- Holds the stator of a spindle motor in its housing, carries its heat into water and passes up to 13.4 Nm to the housing.
- Datum: front end, z = 0. Free room runs from z −0.5 to 192.
- Housing: bore 96 mm. Water at 25 °C, 5 L/min and 4 bar enters at z 21 and leaves at z 165. None may reach either end.
- Stator core: steel, 86.09 mm across, z 36 to 156. End windings 80 mm across reach 22 mm beyond it at both ends and are cast in resin.
- An M5 set screw in the housing, z 4 at 90°, reaches in to radius 45.6 against turning.
- Two M5 × 20 countersunk screws through the housing, z 5.5 at 205° and 287°, reach radius 39.4. They must earth the core.
- 300 a year.

Heat has to cross a thin wall, so I turn the jacket from 6061-T6 and anodise it. The front land and the core's seat stay bare for the earth path.

The 86 mm bore is shrunk on the core with 0.09 mm interference. That swells the jacket, so its outside is 95.87 mm and still slides into the housing.

A groove 8 mm wide and 2.9 mm deep makes 12 turns at 12 mm pitch, which gives about 3.5 m/s. A 9 mm ring groove at each end meets the water holes at any angle. The thinnest wall, 1.8 mm, lies under the rear one. O-rings at z 12 and 174 close the water in.

At the front the bore narrows to 76 mm. That leaves 9.9 mm of wall for the two M5 threads and a blind hole for the set screw. Behind this lip an 84 mm recess takes the resin.

The part in FreeCAD (millimetres):

```python
"""Jacket."""

from math import cos, radians, sin, tan

import FreeCAD as App
import Part
from FreeCAD import Vector

EDGE = 0.4  # chamfer on turned edges
RUN = 0.04
BORE = 96
SEAL_W, SEAL_DEEP = 2.65, 1.6  # groove for a cord of 2


def shaft_seal(z, d):
    return z, SEAL_W, d - 2 * SEAL_DEEP


X_JACKET = 69
X_JACKET_SCREW, JACKET_SCREW = 73, 90
X_BOND = 74.5
BONDS = (205, 287)
X_WATER_IN = 90
X_WATER_OUT = 234
X_CORE = 105
CORE_D = 86
CORE_SHRINK = 0.09
HEAD_L = 20
HEAD_GAP = 2
POTTING_L, POTTING_D = HEAD_GAP + HEAD_L + 2, CORE_D - 2  # resin shuts the end windings in and leads their heat to the jacket
JACKET_L, JACKET_NECK, WATER_W, WATER_D, WATER_LEAD, JACKET_SEALS = 180, 76, 8, 90, 12, (12, 174)
JACKET_D, JACKET_EDGE = BORE - RUN - CORE_SHRINK, 0.8
WATER_FROM, WATER_TO = X_WATER_IN - X_JACKET, X_WATER_OUT - X_JACKET
# middle, width and floor diameter of each groove
GROOVES = [(z, WATER_W + 1, WATER_D - 0.4) for z in (WATER_FROM, WATER_TO)] + [shaft_seal(z, BORE) for z in JACKET_SEALS]


def half_section():
    """The turned profile, in the XZ plane."""
    r = JACKET_D / 2
    outside = [(r - JACKET_EDGE, 0), (r, JACKET_EDGE)]
    for z, width, d in sorted(GROOVES):
        low, high = z - width / 2, z + width / 2
        outside += [(r, low), (d / 2, low), (d / 2, high), (r, high)]
    outside += [(r, JACKET_L - JACKET_EDGE), (r - JACKET_EDGE, JACKET_L)]

    neck, core, potting = JACKET_NECK / 2, CORE_D / 2, POTTING_D / 2
    step = X_CORE - X_JACKET
    inside = [
        (neck + EDGE, 0), (neck, EDGE),
        (neck, step - POTTING_L), (potting, step - POTTING_L),
        (potting, step), (core, step),
        (core, JACKET_L - JACKET_EDGE), (core + JACKET_EDGE, JACKET_L),
    ]
    points = [Vector(x, 0, z) for x, z in outside + inside[::-1]]
    return Part.Face(Part.makePolygon(points + points[:1]))


def point_length(d, angle=140):
    return d / 2 / tan(radians(angle / 2))


def cross_drill(shape, angle, z, outer, inner, d, thread=0, thread_depth=0):
    """Drill a radial hole from radius outer down to inner, its mouth tapped to thread_depth."""
    out = Vector(cos(radians(angle)), sin(radians(angle)), 0)
    mouth = out * outer + Vector(0, 0, z)
    bottom = out * inner + Vector(0, 0, z)
    shape = shape.cut(Part.makeCylinder(d / 2, outer - inner, mouth, -out))
    shape = shape.cut(Part.makeCone(d / 2, 0, point_length(d, 118), bottom, -out))
    if thread:
        shape = shape.cut(Part.makeCylinder(thread / 2, thread_depth, mouth, -out))
    return shape


path = Part.Wire(Part.makeHelix(WATER_LEAD, WATER_LEAD, BORE / 2))
r0, r1 = WATER_D / 2, BORE - WATER_D / 2
profile = Part.makePolygon([
    Vector(r0, 0, -WATER_W / 2),
    Vector(r1, 0, -WATER_W / 2),
    Vector(r1, 0, WATER_W / 2),
    Vector(r0, 0, WATER_W / 2),
    Vector(r0, 0, -WATER_W / 2),
])
one_turn = path.makePipeShell([profile], True, True)

jacket = half_section().revolve(Vector(0, 0, 0), Vector(0, 0, 1), 360)
for z in range(WATER_FROM, WATER_TO, WATER_LEAD):  # the spiral water groove
    jacket = jacket.cut(one_turn.translated(Vector(0, 0, z)))

jacket = cross_drill(jacket, JACKET_SCREW, X_JACKET_SCREW - X_JACKET, BORE / 2, BORE / 2 - 2, 5.1)
for a in BONDS:
    jacket = cross_drill(jacket, a, X_BOND - X_JACKET, BORE / 2, JACKET_NECK / 2 - 3, 4.2, 5, 12)

result = jacket
Part.show(result)
```
